A welding positioner's tilting cradle is a welded steel box, and this is the end wall that its toothed drive sector bolts to. From the tilt axis (x along the wall, z up), the box's deck has its top at z = 92, the end walls stand out to x = ±260, and the wall hangs to about z = -105 as a skirt. An 80 mm trunnion boss is welded through it at the axis. The sector clears a 52 mm radius there and must run square to the axis. Its six M16 screws, at (±210, -20), (±110, -20) and (±70, -80), reach 19 mm into the wall; two 12 mm dowels at (±140, -80) reach 20 mm. The teeth put 5.2 kN m and a 22 kN push on the joint. We build 150 cradles a year.

The screws set the thickness. M16 in soft S235 wants more than its own diameter of thread, and the dowels go 20 mm deep, so the wall finishes at 22 mm. With 75 kN a screw and friction of 0.15, the joint holds 11.25 kN × 0.858 m of summed radii = 9.7 kN m against 5.2; the margin and the dowels take the 22 kN push.

Welding pulls a plate out of square, so I laser-cut it from 25 mm and face off 3 mm after the cradle is welded. The boss's weld would be in the cutter's way. A 100 mm island round it stays at full thickness, and fits inside the sector's 52 mm radius.

The blank is a plain 520 × 197 rectangle with an 80.4 mm hole for the boss. The dowel holes are reamed at 11.98 mm for a press fit, through the sector and the faced wall together, so that both pins line up.

The part in build123d (millimetres):

```python
"""Sector wall, drawn flat about the tilt axis: y is the brief's z, the sector bolts to the face z = 0, and the island stands out to z = -3."""

from build123d import *

BOSS_D = 80
WELD_FIT = 0.4  # between a boss and the cut hole that it is welded into
CRADLE_X, CRADLE_TOP, CRADLE_BOTTOM = 260, 92, -105
WALL_T = 20
SECTOR_WALL_T, WALL_STOCK, ISLAND_D = 22, 3, 100  # faced square to the trunnions after welding, but for the island under the boss's weld
SECTOR_BOLTS = tuple((side * x, y) for side in (1, -1) for x, y in ((210, -20), (110, -20), (70, -80)))
SECTOR_DOWELS, DOWEL, PIN_FIT = ((140, -80), (-140, -80)), (12, 40), 0.02  # pin holes P7


def make_cradle_side(thick=WALL_T):
    with BuildPart() as wall:
        with Locations((0, CRADLE_BOTTOM)):
            Box(2 * CRADLE_X, CRADLE_TOP - CRADLE_BOTTOM, thick, align=(Align.CENTER, Align.MIN, Align.MIN))
        Hole((BOSS_D + WELD_FIT) / 2)
    return wall.part


with BuildPart() as wall:
    add(make_cradle_side(SECTOR_WALL_T))
    with BuildSketch():
        Circle(ISLAND_D / 2)
        Circle((BOSS_D + WELD_FIT) / 2, mode=Mode.SUBTRACT)
    extrude(amount=-WALL_STOCK)
    with Locations(*SECTOR_BOLTS):
        Hole(16 / 2)
    with Locations(*SECTOR_DOWELS):
        Hole((DOWEL[0] - PIN_FIT) / 2)

result = wall.part
```
